Leaves and sand collect in this part of a robotic pool cleaner, and the owner lifts it out by a bail with up to 55 N of wet leaves and water in it. Heights in mm count from the lower edge of its walls. Ribs in the hull leave 127.8 × 216.8, the rear ones 2.6 wide and 92 to each side of the middle; the lid comes down to 195, with a lip 5 deep round an inside of 106.6 × 195.6, and springs press the basket up against it with 30 N. Below, a swinging floor takes the wall's edge in a groove 2.6 wide, has a rim that stands 2.4 outside the walls, turns on two 4 mm pins 64 behind the centre at height 5.5, opens to 180° and is held in front by a clasp at the same height. Filter panels snap in from outside, two of 186 × 152 on the long sides and two of 98 × 152 on the short ones, from height 14 to 166, and the bail turns on two 4 mm pins at the middle of the short sides, height 179. 30,000 a year.

It gets wet, dropped and knocked out over a bin, so I choose polypropylene. The floor swings away, which leaves the bottom open, and the mould's core can leave there. Four slides form the outside, so the outer faces can be upright, 122 × 211 mm, and the panels sit flat. Above the shoulder the mould's upper half forms the collar and the bail's stops, as a slide could not leave the 2.8 mm slots behind the stops; the side slides reach up only round the bosses for the bail's pins.

The inside tapers by 0.5°. The wall grows from 2.2 mm at the floor, where it must enter the groove, to 3.7 mm at the shoulder. The bail pulls on the collar above it, which is 2.3 mm thick, and 4.4 mm with the bosses at the pins.

At height 174 the basket steps in by 8 mm to a collar, which tapers to 105.6 × 194.6 mm at its top, fits the lid's lip with 0.5 mm of play on each side and keeps debris from passing over the top. The step also makes room for the bail's arms, and small stops hold the bail up at 105°.

Lugs at the rear take the floor's pins, pressed into 3.95 mm holes, and their heels stop the open floor. In front, a sloped nose lets the clasp ride over it and catch.

The part in FreeCAD (millimetres):

```python
"""Basket. x runs forward and z up; the lower edge of its walls is at z = 40, and its centre at x = -53, y = 0."""

import math
import FreeCAD as App
import Part
from FreeCAD import Vector

DRAFT = 1.0
INTAKE_X = -53
DOWEL = 4
LINER_Z = 235
BASKET_X, BASKET, BASKET_Z, BASKET_SHOULDER, BASKET_WALL = INTAKE_X, (61, 105.5), 40, 214, 2.2  # half sizes
COLLAR_INSET = 8
FILTER_Z = (54, 206)
FILTER_HALF = (93, 49)
BAIL_Z = 219
BAIL_OPEN = 105
TRAY_RIM = 2.4
BASKET_HINGE = (-117, 45.5)
HINGE_LUG = 7.5
CLASP_CATCH = 45.5
CLASP_NOSE = 2.2
SIDE = App.Placement(Vector(0, 0, 0), App.Rotation(Vector(1, 0, 0), 90))  # sketch in x, z; depth runs toward -y


def tan(degrees):
    return math.tan(math.radians(degrees))


def polar(radius, degrees, about=(0, 0)):
    return about[0] + radius * math.cos(math.radians(degrees)), about[1] + radius * math.sin(math.radians(degrees))


def rect(x0, x1, y0, y1, radius=0):
    return [(x0, y0, radius), (x1, y0, radius), (x1, y1, radius), (x0, y1, radius)]


def outline(corners, inset=0.0, z=0.0):
    """A closed wire at height z through corners (x, y) or (x, y, radius), moved inward by inset."""
    points = [Vector(c[0], c[1], z) for c in corners]
    way = math.copysign(1, sum(a.x * b.y - a.y * b.x for a, b in zip(points, points[1:] + points[:1])))
    runs = []
    for k, (p, corner) in enumerate(zip(points, corners)):
        a, b = (p - points[k - 1]).normalize(), (points[(k + 1) % len(points)] - p).normalize()
        left_a, left_b = Vector(-a.y, a.x, 0), Vector(-b.y, b.x, 0)
        p = p + (left_a + left_b) * (way * inset / (1 + a.dot(b)))
        if len(corner) > 2 and corner[2]:
            turn = math.atan2(a.cross(b).z, a.dot(b))
            radius = max(corner[2] - inset * way * math.copysign(1, turn), 0.3)
            back = radius * math.tan(abs(turn) / 2)
            runs.append([p - a * back, p + (b - a).normalize() * (radius / math.cos(turn / 2) - radius), p + b * back])
        else:
            runs.append([p])
    edges = []
    for run, following in zip(runs, runs[1:] + runs[:1]):
        if len(run) > 1:
            edges.append(Part.Arc(*run).toShape())
        edges.append(Part.makeLine(run[-1], following[0]))
    return Part.Wire(edges)


def prism(corners, start, end, draft=DRAFT, inset=0.0, on=App.Placement()):
    """An outline extruded from depth start to end; it narrows by draft on the way."""
    first = outline(corners, inset, start)
    if draft:
        last = outline(corners, inset + abs(end - start) * tan(draft), end)
        solid = Part.makeLoft([first, last], True, True)
    else:
        solid = Part.Face(first).extrude(Vector(0, 0, end - start))
    solid.Placement = on
    return solid


def across(corners, inset=0.0, half=260):
    """A side outline (x, z) taken right across the robot."""
    return prism(corners, -half, half, 0, inset, SIDE)


def peg(d, at, start, end, draft=DRAFT):
    """A round boss or core pin at (x, z), d across at depth start, narrowing toward end."""
    base, way = Vector(at[0], -start, at[1]), Vector(0, -1, 0)
    length = end - start
    if draft:
        return Part.makeCone(d / 2, d / 2 - length * tan(draft), length, base, way)
    return Part.makeCylinder(d / 2, length, base, way)


def pair(*solids):
    """Features of one side, and their mirror images."""
    return [*solids, *(s.mirror(Vector(0, 0, 0), Vector(0, 1, 0)) for s in solids)]


def basket_plan():
    return rect(BASKET_X - BASKET[0], BASKET_X + BASKET[0], -BASKET[1], BASKET[1], 2)


def filter_planes():
    """The outer faces of the basket at the middles of its windows: front and rear, then the two sides."""
    ways = [Vector(1, 0, 0), Vector(-1, 0, 0), Vector(0, -1, 0), Vector(0, 1, 0)]
    return [App.Placement(Vector(BASKET_X + w.x * BASKET[0], w.y * BASKET[1], sum(FILTER_Z) / 2),
                          App.Rotation(Vector(-w.y, w.x, 0), Vector(0, 0, 1), w, "ZXY")) for w in ways]


def filter_window(half):
    height = (FILTER_Z[1] - FILTER_Z[0]) / 2
    return rect(-half, half, -height, height, 3)


(a, b), (hx, hz), under, front = BASKET, BASKET_HINGE, BASKET_SHOULDER - 2.4, BASKET_X + BASKET[0]
heel, back = 2 * hx - (BASKET_X - a - TRAY_RIM), BASKET_X - a + 1
lug = [(back, hz - 4), (hx - 4, hz - 4, 3.9), (hx - 4, hz + 4, 3), (heel, hz + 4), (heel, hz + 8), (back, hz + 8.1)]  # the open floor lies against its heel
nose = [(front - 1, CLASP_CATCH - 5.2), (front, CLASP_CATCH - 5.2), (front + CLASP_NOSE, CLASP_CATCH - 2.2), (front + CLASP_NOSE, CLASP_CATCH - 0.1), (front - 1, CLASP_CATCH - 0.1)]
low, high = (polar(t, 180 - BAIL_OPEN, polar(BAIL_Z - BASKET_SHOULDER, 90 - BAIL_OPEN, (BASKET_X, BAIL_Z))) for t in (2.5, 11))
stop = [(low[0] - 0.2, BASKET_SHOULDER - 1), low, high, (high[0] + 2, high[1]), (high[0] + 8, BASKET_SHOULDER - 1)]

# the bail's stops are ribs that narrow upward
foot = BASKET_SHOULDER - 1
narrowing = (LINER_Z - foot) * tan(0.6)
rib = Part.Face(Part.makePolygon([
    Vector(BASKET_X, 2.5 - b, foot),
    Vector(BASKET_X, 5.2 - b, foot),
    Vector(BASKET_X, 5.2 - b - narrowing, LINER_Z),
    Vector(BASKET_X, 2.5 - b + narrowing, LINER_Z),
    Vector(BASKET_X, 2.5 - b, foot),
])).extrude(Vector(a, 0, 0))

basket = prism(basket_plan(), BASKET_Z, BASKET_SHOULDER, 0)
basket = basket.fuse(prism(basket_plan(), BASKET_SHOULDER, LINER_Z, 0.6, COLLAR_INSET))
basket = basket.multiFuse(pair(peg(8, (BASKET_X, BAIL_Z), b - COLLAR_INSET - 1, b - COLLAR_INSET + 2)))
basket = basket.multiFuse([prism(lug, b - HINGE_LUG, b, 0, on=SIDE), prism(lug, -b, HINGE_LUG - b, 0, on=SIDE)])
basket = basket.multiFuse([across(nose, half=8), *pair(across(stop).common(rib))]).removeSplitter()  # the clasp's nose, the bail's stops
basket = basket.cut(prism(basket_plan(), BASKET_Z, under, 0.5, BASKET_WALL))
basket = basket.cut(prism(basket_plan(), under, LINER_Z, 0.6, COLLAR_INSET + 2.3))
for k, plane in enumerate(filter_planes()):
    basket = basket.cut(prism(filter_window(FILTER_HALF[k // 2]), 0, -5, 1, on=plane))
for pin in pair(peg(DOWEL - 0.05, (BASKET_X, BAIL_Z), b - 14, b, 0), peg(DOWEL - 0.05, BASKET_HINGE, b - HINGE_LUG, b, 0)):
    basket = basket.cut(pin)

result = basket.removeSplitter()
Part.show(result)
```
